Job: an upright that stands on a vehicle's front skid plate and props it against the frame rail when the nose lands on a rock.

Datum: x rearward from the skid's bolt line, z up from the bolted face.
- The skid's upper face runs through (42, 0), (133, -156) and (261, -186), with an inside bend of 4 mm radius at the middle point. The cheek is joined to it.
- The rail's flat underside lies at z = +2, is 75 mm wide and runs along x, centred over the cheek. The cheek only touches it, as the skid must come off.
- Load: up to 15 kN upward, if one side takes it all.
- Stones and mud.
- 300 a year, two for each vehicle.

The load is a push from the skid into the rail, so a flat plate on edge is enough. It is laser-cut from 4 mm S355, tumbled, and welded to the skid.

The lower edge follows both slopes of the skid. It cuts the corner between them, so that it doesn't ride on the bend's radius. The upper edge bears on the rail from x = 60 to about x = 210, and its rear corner is rounded by 8 mm.

Buckling decides the thickness. Taken as a strip 155 mm wide and 186 mm high with free ends, it has I = 155 x 4³ / 12 = 827 mm⁴ and buckles at π² x 210,000 x 827 / 186² = 50 kN. That is three times the load. At 2.5 mm it would buckle at 12 kN.

The plate is the same from both faces, so one cut part serves left and right.

The part in build123d (millimetres):

```python
"""Skid cheek. Stands on the front skid and bears under the rail."""

from build123d import *

UP = (0, 0, 1)
AFT = (1, 0, 0)
RIGHT = (0, 1, 0)


def pair(half):
    return -half, half


def outline(points, radius=0):
    """A sketch of straight lines. A third number rounds that corner; radius rounds the others."""
    with BuildSketch(mode=Mode.PRIVATE) as sketch:
        with BuildLine():
            Polyline(*[p[:2] for p in points], close=True)
        make_face()
        for p in points:
            if r := p[2] if len(p) > 2 else radius:
                fillet(sketch.vertices().sort_by_distance((*p[:2], 0))[0], r)
    return sketch.face()


def prism(sketch, axis, span, mode=Mode.ADD):
    """Extrudes a sketch over a span of x (sketch in y, z), y (sketch in x, z) or z (sketch in x, y)."""
    plane, way = {"x": (Plane.YZ, AFT), "y": (Plane.XZ, RIGHT), "z": (Plane.XY, UP)}[axis]
    extrude(Pos(Vector(way) * span[0]) * (plane * sketch), span[1] - span[0], dir=way, mode=mode)


RAIL_HEIGHT = 150
RAIL_Z = 695
RAIL_LOW = RAIL_Z - RAIL_HEIGHT / 2
CROSS_H = 50
CROSS_Z = 655
CROSS_LOW = CROSS_Z - CROSS_H / 2
FRONT_CROSS_X = -560
PAD_T = 12
SKID_T = 4
FRONT_SKID, FRONT_SKID_PROFILE = Pos(FRONT_CROSS_X, 0, CROSS_LOW - PAD_T), [(-40, -SKID_T), (40, -SKID_T), (130, -160), (260, -190)]

runs = [(Vector(a), Vector(b) - Vector(a)) for a, b in zip(FRONT_SKID_PROFILE[1:], FRONT_SKID_PROFILE[2:])]
foot = [tuple(a + run * share + Vector(-run.Y, run.X).normalized() * SKID_T)[:2] for a, run in runs for share in (0.1, 0.92)]
top = RAIL_LOW - FRONT_SKID.position.Z
with BuildPart() as part:
    prism(outline([*foot, (215, top, 8), (60, top)]), "y", pair(SKID_T / 2))

result = part.part
```
